Inside a 24 kV rubber tee, the crimped lug and its clamp sit in air. Design the live shell that keeps the field out of that air. It will be buried in injected insulation, inside an earthed skin whose bore is 74 mm in the crossbar and 77 mm in the leg. Leave at least 11 mm of insulation. The shell enters the skin through the leg's 66 mm mouth.

Datum: the crossing of the axes; +y to the bushing, −x down the leg. Mates:
- Bushing cone: 46 mm at y 7.5, 56 at y 97.5.
- Plug: 41.5 mm at y −7.5, 47.5 at y −66.
- Cable adapter: nose 46.5 mm at x −112, 49.5 at x −215. It needs a stop.
- Lug: palm 32 wide, 12 thick, centred on y 0, with a 16 mm radius round the datum; barrel 29 mm, from x −42 to −110.
- Clamp washers: 30 mm across, on the palm's −y face. Behind them the stud's hexagon and tail reach y −36, inside the plug's cupped live insert, which screens them.

The fitter pushes the lug in blind. Impulse is 125 kV. We build 20,000 a year.

Semiconducting EPDM, injected round three cores, bonds to the insulation and takes the lug's voltage by touch. The slot is 11.4 mm for the 12 mm palm, so it always presses. A funnel of 30° a side turns the palm square, and a 32 mm throat stops its round end with the hole on the y axis. The throat flares to 37 mm, clear of the washers.

Outside, the hub is 50 mm across and 34 long, and the leg's liner widens to 53 mm. Both leave at least 12 mm of insulation, and the hub's 60.5 mm diagonal passes the 66 mm mouth. The hub ends at y −17, so the stud's last 19 mm rely on the plug's live insert: never energise the tee without that plug.

The seats are 1.5 mm under their mates. A shoulder at x −112 stops the adapter, and the liner runs on to x −135 to cover that gap. All three ends are full beads of 1.2 to 2.4 mm radius that curl off the bores, since a sharp edge there would raise the field along the joints. Every bore opens outward, so the cores draw.

CAD program (build123d, mm):

```python
"""Inner screen."""

from math import radians, tan
from build123d import *

FRONT, REAR = 108.5, 66
LEG = 215
NOSE_D = 70
RIM_R = 0.5
CONE_TIP, CONE_FOOT, CONE_L, COLLAR_D, STEM_PROUD = 46, 56, 90, 70, 1.5
GRIP = 1.5  # the rubber is this much smaller across than bushing, plug and adapter
PLUG_MOUTH, ENTRY_D, LEAD_IN = 46, 48, 1.5
PLUG_TIP = 40  # for the maker's own short plug, whose cupped live insert screens hexagon and tail
SEAT_D, STOP_AT = 45, 112  # the adapter's nose stops on a shoulder inside the inner screen
SLOT_GRIP = 0.6  # the inner screen presses on the palm and takes its voltage
SLOT_AT, FUNNEL = 23, 30  # the slot's flanks open by this angle and turn the palm square
THROAT_MOUTH, THROAT_LAND = 37, 6  # flared, so that no rubber is caught in the clamp
CHAMBER_D, SLOT_W = 40, 34  # the lug chamber tapers from one to the other
HUB_D, HUB_L = 50, 34
NECK_T, NECK_W, NECK_R = 26, 41, 8
DOME_AT, DOME_D, LINER_D, LINER_END = 32, 44, 53, 135
FRONT_BEAD, REAR_BEAD, LEG_BEAD = 1.2, 2.4, 1.9  # radii of its three fully rounded ends
PALM_W = 32
PALM_T = 12
TIP_AT = PALM_T / 2 + STEM_PROUD
SHOULDER_AT = TIP_AT + CONE_L
CUFF_R = (COLLAR_D - GRIP) / 2
FRONT_RIM = (HUB_D / 2 - FRONT_BEAD, HUB_L / 2 - FRONT_BEAD)  # centres of the inner screen's beads
REAR_RIM = (HUB_D / 2 - REAR_BEAD, REAR_BEAD - HUB_L / 2)
LEG_RIM = (LEG_BEAD - LINER_END, LINER_D / 2 - LEG_BEAD)


def sockets():
    """The crossbar's bore: plug taper, throat round the palm, bushing taper, and cuff with its lead-in."""
    foot = (CONE_FOOT - GRIP) / 2
    with BuildPart() as bore:
        with BuildSketch() as side:
            Polygon((0, -REAR - LEAD_IN), (CUFF_R, -REAR - LEAD_IN), (CUFF_R, -REAR), (PLUG_MOUTH / 2, -REAR),
                    (PLUG_TIP / 2, -TIP_AT), (THROAT_MOUTH / 2, -TIP_AT), (PALM_W / 2, -THROAT_LAND / 2),
                    (PALM_W / 2, THROAT_LAND / 2), (THROAT_MOUTH / 2, TIP_AT), ((CONE_TIP - GRIP) / 2, TIP_AT),
                    (foot, SHOULDER_AT), (CUFF_R, SHOULDER_AT), (CUFF_R, FRONT - 2 * LEAD_IN),
                    (CUFF_R + LEAD_IN, FRONT), (0, FRONT), align=None)
            fillet([v for v in side.vertices() if v.X in (PLUG_MOUTH / 2, foot)], LEAD_IN)
        revolve(axis=Axis.Y)
    return bore.part


def cable_way():
    """The leg's bore: adapter seat and stop, lug chamber, and the funnel that turns the palm into its slot."""
    flank = (PALM_T - SLOT_GRIP) / 2
    funnel_l = (CHAMBER_D / 2 - flank) / tan(radians(FUNNEL))
    with BuildPart() as bore:
        with BuildSketch() as side:
            Polygon((0, 0), (0, SLOT_W / 2), (-STOP_AT, CHAMBER_D / 2), (-STOP_AT, SEAT_D / 2), (-LEG, ENTRY_D / 2),
                    (-LEG, NOSE_D / 2), (-LEG - LEAD_IN, NOSE_D / 2), (-LEG - LEAD_IN, 0), align=None)
            fillet([v for v in side.vertices() if v.Y == ENTRY_D / 2], LEAD_IN)
            fillet([v for v in side.vertices() if v.X == -STOP_AT], RIM_R)
        revolve(axis=Axis.X)
        with BuildSketch():
            Polygon((0, flank), (0, CHAMBER_D / 2), (-SLOT_AT - funnel_l, CHAMBER_D / 2), (-SLOT_AT, flank), align=None)
            mirror(about=Plane.XZ)
        extrude(amount=CHAMBER_D / 2, both=True, mode=Mode.SUBTRACT)
    return bore.part


def liner():
    """The inner screen's outside. Each end is a bead that curls off the bore into the insulation"""
    with BuildPart() as body:
        with BuildSketch():
            Polygon((0, REAR_RIM[1]), (HUB_D / 2, REAR_RIM[1]), (HUB_D / 2, FRONT_RIM[1]), (0, FRONT_RIM[1]), align=None)
            with Locations(FRONT_RIM):
                Circle(FRONT_BEAD)
            with Locations(REAR_RIM):
                Circle(REAR_BEAD)
        revolve(axis=Axis.Y)
        with BuildSketch(Plane.YZ):
            RectangleRounded(NECK_T, NECK_W, NECK_R)
        extrude(amount=-DOME_AT - NECK_R)
        with BuildSketch() as side:
            Polygon((-SLOT_AT, 0), (-SLOT_AT, NECK_R), (-DOME_AT, DOME_D / 2), (LEG_RIM[0], LINER_D / 2), (LEG_RIM[0], 0), align=None)
            fillet([v for v in side.vertices() if v.X == -DOME_AT], NECK_R)
            with Locations(LEG_RIM):
                Circle(LEG_BEAD)
        revolve(axis=Axis.X)
    return body.part


with BuildPart() as screen:
    add(liner())
    for room in (sockets(), cable_way()):
        add(room, mode=Mode.SUBTRACT)

result = screen.part
```
